A robotic finger is carried on a rigid saddle that cups the little-finger edge of the wearer's hand. Something is needed between saddle and skin.

- The cup has a 16 mm radius and is 28.5 mm long, with its end edges rounded by 1 mm.
- Measured round the cup from straight outward, the surface is clear from 38° on the palm side to 52° on the back. A strap slot starts there.
- The hand's edge is 28 mm thick.
- The finger's grip tries to turn the saddle on the hand with up to about 145 N mm (1.8 N, 80 mm from the saddle's middle), so the lining must not slide or let the saddle rock much.
- It meets sweat, and will be replaced when worn.
- 20 are fitted a year, with no forming tools.

The cup is 32 mm across and the hand 28 mm, so the lining is 2 mm thick. Self-adhesive EVA foam comes in that thickness, is kind to skin and keeps out sweat. It is thin enough not to let the saddle rock much, and the adhesive stops it sliding.

It is cut flat by laser and bent into the cup by hand, so no forming tool is needed. The length is 26 mm, which leaves 1.25 mm at each end and keeps the adhesive off the rounded edges, where it would peel first.

Round the cup, it runs from 36° on the palm side to 46° on the back. That stops it about 1.8 mm short of the slot, so a strap pulled through does not catch the foam's edge. A worn pad peels off and a new one goes on.

CAD program (CadQuery, mm):

```python
"""Skin pad."""

import math
import cadquery as cq

HAND_R = 16
PAD_ARC, PAD_L, PAD_T = (-36, 46), 26, 2
HAND = (-HAND_R, 0)


def along(start, heading, ahead, left=0):
    """The point that lies ahead of start on a heading, and to the left of it."""
    c, s = math.cos(math.radians(heading)), math.sin(math.radians(heading))
    return start[0] + ahead * c - left * s, start[1] + ahead * s + left * c


first, last = PAD_ARC
middle = (first + last) / 2
inner_r = HAND_R - PAD_T

pad = (
    cq.Workplane("XY")
    .moveTo(*along(HAND, first, inner_r))
    .lineTo(*along(HAND, first, HAND_R))
    .threePointArc(along(HAND, middle, HAND_R), along(HAND, last, HAND_R))
    .lineTo(*along(HAND, last, inner_r))
    .threePointArc(along(HAND, middle, inner_r), along(HAND, first, inner_r))
    .close()
    .extrude(PAD_L / 2, both=True)
)

result = pad
```
